A scissor lift on our pipe crawler is driven by a lead screw lying along a deck plate. Your part carries the motor and the near ends of two guide shafts. Everything is measured from the motor's shaft axis and front face.

The motor is 36 mm across, with a 22 mm pilot 2.5 high, an 8 mm shaft and four M3 threads, 7 deep, on a 28 mm circle. A coupling starts 10 mm ahead of its face. The guide shafts are 10 mm in diameter, at x = ±27 and 4 below the axis; their ends lie 2.5 ahead of the face. The deck's top is 8 below the axis. Its window is 42 wide under the motor, and 78 wide from 3 behind the motor's face forward. M4 screws come up through it at x = ±46, 4 ahead of the face.

Loads: 2 N m from the motor and 25 N across each shaft end. The screw's thrust goes elsewhere. It gets wet. Yearly need: 40.

With only 10 mm between motor and coupling, this becomes a flat plate across the window, milled from 6061-T6 bar. At 8 thick it leaves 2 mm to the coupling.

The motor is centred in a 22.1 seat, 3 deep, and held by countersunk M3 screws from the front, so no head stands toward the coupling. The shafts sit in blind 10.02 bores, 5.8 deep from the front, which leaves 2.2 of metal behind them; retaining compound fixes them.

Two ears rest on the deck, with M4 threads in the middle of the plate's edge. Between the ears the plate dips 15 below the axis into the window, which gives the shaft seats metal all round. The loads are small: 2 N m over screws 92 apart is 22 N each.

The model, in FreeCAD:

```python
"""Lift motor bracket."""

import FreeCAD as App
import Part
from FreeCAD import Vector
from math import cos, radians, sin, tan

PITCH = {1.6: 0.35, 2: 0.4, 2.5: 0.45, 3: 0.5, 4: 0.7, 5: 0.8, 6: 1, 8: 1, 10: 1, 12: 1.5, 20: 1.5}  # ISO 261; M8 to M20 fine
CLEARANCE = {1.6: 1.8, 2: 2.4, 2.5: 2.9, 3: 3.4, 4: 4.5, 5: 5.5, 6: 6.6, 10: 10.5}  # ISO 273
SUNK_HEAD = 2.24  # ISO 10642: head across, in thread diameters
PRESS = 0.02
DECK_Z = 56
DECK_T = 6
LIFT_SCREW_Z = 70
EAR_Y = 46
RAIL_D = 10
RAIL_IN = 5.5
RAILS = [(side * 27, -4) for side in (-1, 1)]  # from the screw
DRIVE_MOTOR = (36, 39.5, 110.5, 8, 7, 20, 22, 2.5, 28, 3, 7)
Y = Vector(0, 1, 0)
Z = Vector(0, 0, 1)
BOTH = (-1, 1)


def ring_of(radius, count=4, start=45):
    return [(radius * cos(radians(start + k * 360 / count)), radius * sin(radians(start + k * 360 / count))) for k in range(count)]


def rounded_path(points):
    """Edges through points (x, y), or (x, y, radius) where the corner is round."""
    at, runs = [Vector(p[0], p[1], 0) for p in points], []
    for k, p in enumerate(points):
        if len(p) < 3 or not p[2]:
            runs.append([at[k]])
            continue
        a, b = (at[k - 1] - at[k]).normalize(), (at[(k + 1) % len(at)] - at[k]).normalize()
        half = a.getAngle(b) / 2
        runs.append([at[k] + a * (p[2] / tan(half)), at[k] + (a + b).normalize() * (p[2] / sin(half) - p[2]), at[k] + b * (p[2] / tan(half))])
    edges = []
    for k, run in enumerate(runs):
        after = runs[(k + 1) % len(runs)][0]
        if len(run) == 3:
            edges.append(Part.Arc(*run).toShape())
        if (after - run[-1]).Length > 1e-6:
            edges.append(Part.LineSegment(run[-1], after).toShape())
    return edges


def outline(points):
    return Part.Face(Part.Wire(rounded_path(points)))


def mirrored(half):
    """The whole of an outline that is given for x >= 0."""
    return half + [(-x, *rest) for x, *rest in half[::-1] if x]


def bore(part, at, way, d, depth, lead=0):
    """Cuts a hole that starts at a point on a face and runs along way."""
    part = part.cut(Part.makeCylinder(d / 2, depth, at, way))
    if lead:
        part = part.cut(Part.makeCone(d / 2 + lead, d / 2, lead, at, way))
    return part


def tapped(part, at, way, m, depth):
    """A blind thread, with the tap drill's hole under it."""
    part = bore(part, at, way, m, depth)
    return bore(part, at, way, m - PITCH[m], depth + 2 * PITCH[m])


def countersunk(part, at, way, m, depth):
    return bore(part, at, way, CLEARANCE[m], depth, (SUNK_HEAD * m - CLEARANCE[m]) / 2)


def deck_bridge(radius, thickness):
    """Spans the deck's window; the lead screw runs on z."""
    seat = DECK_Z + DECK_T - LIFT_SCREW_Z
    part = outline(mirrored([(14, -15), (35, -12), (35, seat, 3.2), (EAR_Y + 6, seat), (EAR_Y + 6, 5, 2), (radius, 5, 4.5), (radius, radius, radius - 10)])).extrude(Z * thickness)
    for side in BOTH:
        part = tapped(part, Vector(side * EAR_Y, seat, thickness / 2), Y, 4, 8)
    return part


def make_lift_motor_bracket():
    part = deck_bridge(18, 8)
    part = bore(part, Vector(0, 0, 0), Z, DRIVE_MOTOR[6] + 0.1, 3, 0.3)
    part = bore(part, Vector(0, 0, 0), Z, 10, 8)
    for x, y in ring_of(DRIVE_MOTOR[8] / 2):
        part = countersunk(part, Vector(x, y, 8), -Z, 3, 8)
    for x, y in RAILS:
        part = bore(part, Vector(x, y, 8), -Z, RAIL_D + PRESS, RAIL_IN + 0.3, 0.3)
    return part


result = make_lift_motor_bracket()
Part.show(result)
```
